We need the insulating piece at the front end of a wound motor core. It carries the coils' end turns and keeps them off metal and off the rotor. Sizes are from the core's front face and axis.

- Core: six poles 7.5 wide, 60 degrees apart; slots from flats 18.2 off the axis out to radius 24.5, with corners rounded 0.6; slot mouths 2.2 wide at the bore.
- Slot film: 0.25 thick, lies 0.05 off the slot walls and stands 0.9 out of the core.
- Coils: 32 turns of 0.75 mm wire a pole, wound in place by a needle through the mouths. They lie between radius 18.6 and 24.2, and their end turns stand up to 5.9 out of the core.
- End shield: a room 6.5 deep, of radius 25.7 at its mouth and narrowing by 2 degrees a side, with a bearing boss of radius 16.8 in its middle.
- Winding tension, then varnish; a warm motor in rooms up to 40 °C.
- 10,000 a year.

The wire must turn over the core's sharp edge without touching it, then stay in a narrow ring between boss and shield. Glass-filled polyamide, moulded, insulates and stays stiff under the wire's pull.

A 0.9 mm plate lies on the core, with windows that match the slots. The film passes through these and so locates the piece without pegs. Mouths of 2.6, against the core's 2.2, keep the plate's edges out of the needle's way.

Two walls hold the end turns. The outer one is a closed rim from radius 24.5 to 25.4, which leaves at least 0.1 to the shield. The inner one is six guards, 12 wide and 1 thick, at radius 17.1 to 18.1, clear of the bearing boss. Both rise to 5.6, within the 6.5 room. They lean by 0.5 degrees so that the piece leaves a plain two-part mould. The topmost turns stand 0.3 above the walls, less than half a wire, and stay 0.6 off the room's floor.

The part in FreeCAD (millimetres):

```python
"""Coil former. Lies on the front end of the core, and carries the end turns."""

import math
import FreeCAD as App
import Part
from FreeCAD import Vector

POLES = 6
POLE_W, SHOE_R, SLOT_R, SLOT_CORNER, SLOT_MOUTH = 7.5, 18.2, 24.5, 0.6, 2.2  # SHOE_R is measured to the flats that bound the slots toward the axis
FORMER_T, FORMER_H, FORMER_DRAFT = 0.9, 5.6, 0.5
FORMER_IN_R, FORMER_OUT_R, GUARD_R, GUARD_W = 17.1, 25.4, 18.1, 12

ORIGIN, AXIS = Vector(0, 0, 0), Vector(0, 0, 1)


def lean(length, degrees):
    return length * math.tan(math.radians(degrees))


def prism(points, direction):
    return Part.Face(Part.makePolygon(points + points[:1])).extrude(direction)


def polar(shape, start_angle=0):
    """One copy of the shape for each pole."""
    return [shape.rotated(ORIGIN, AXIS, start_angle + i * 360 / POLES) for i in range(POLES)]


def turned(*points):
    """A body of revolution about z through (radius, z) points."""
    profile = [Vector(r, 0, z) for r, z in points]
    body = Part.Face(Part.makePolygon(profile + profile[:1])).revolve(ORIGIN, AXIS, 360)
    return body.rotated(ORIGIN, AXIS, 180 / POLES)  # puts the seam midway between two poles


def winding_slots(height):
    corner_r = SHOE_R / math.cos(math.pi / POLES)
    angles = [2 * math.pi * i / POLES for i in range(POLES)]
    shoe = prism([Vector(corner_r * math.cos(a), corner_r * math.sin(a), 0) for a in angles], Vector(0, 0, height))
    pole = Part.makeBox(SLOT_R, POLE_W, height, Vector(SLOT_R / 2, -POLE_W / 2, 0))
    slots = Part.makeCylinder(SLOT_R, height).cut([shoe] + polar(pole))
    return [
        slot.makeFillet(SLOT_CORNER, [e for e in slot.Edges if e.BoundBox.ZLength > height / 2])
        for slot in slots.Solids
    ]


def slot_mouths(width, out_to, height):
    mouth = Part.makeBox(6, width, height, Vector(out_to - 6, -width / 2, 0))
    return polar(mouth, start_angle=180 / POLES)


def former_rim(height):
    slope = lean(height - FORMER_T, FORMER_DRAFT)
    return turned((FORMER_OUT_R, FORMER_T), (FORMER_OUT_R - slope, height), (SLOT_R + slope, height), (SLOT_R, FORMER_T))


def former_guards(height):
    """Guards that keep the end turns off the rotor."""
    slope = lean(height - FORMER_T, FORMER_DRAFT)
    ring = turned((GUARD_R, FORMER_T), (GUARD_R - slope, height), (FORMER_IN_R + slope, height), (FORMER_IN_R, FORMER_T))
    x, y = GUARD_R - 3, GUARD_W / 2
    bar = prism(
        [Vector(x, -y, FORMER_T), Vector(x, y, FORMER_T), Vector(x, y - slope, height), Vector(x, slope - y, height)],
        Vector(6, 0, 0),
    )
    return polar(ring.common(bar))


former = turned((FORMER_IN_R, 0), (FORMER_OUT_R, 0), (FORMER_OUT_R, FORMER_T), (FORMER_IN_R, FORMER_T))
former = former.cut(winding_slots(FORMER_T) + slot_mouths(SLOT_MOUTH + 0.4, SHOE_R + 1, FORMER_T))
former = former.multiFuse(former_guards(FORMER_H) + [former_rim(FORMER_H)]).removeSplitter()

result = former
Part.show(result)
```
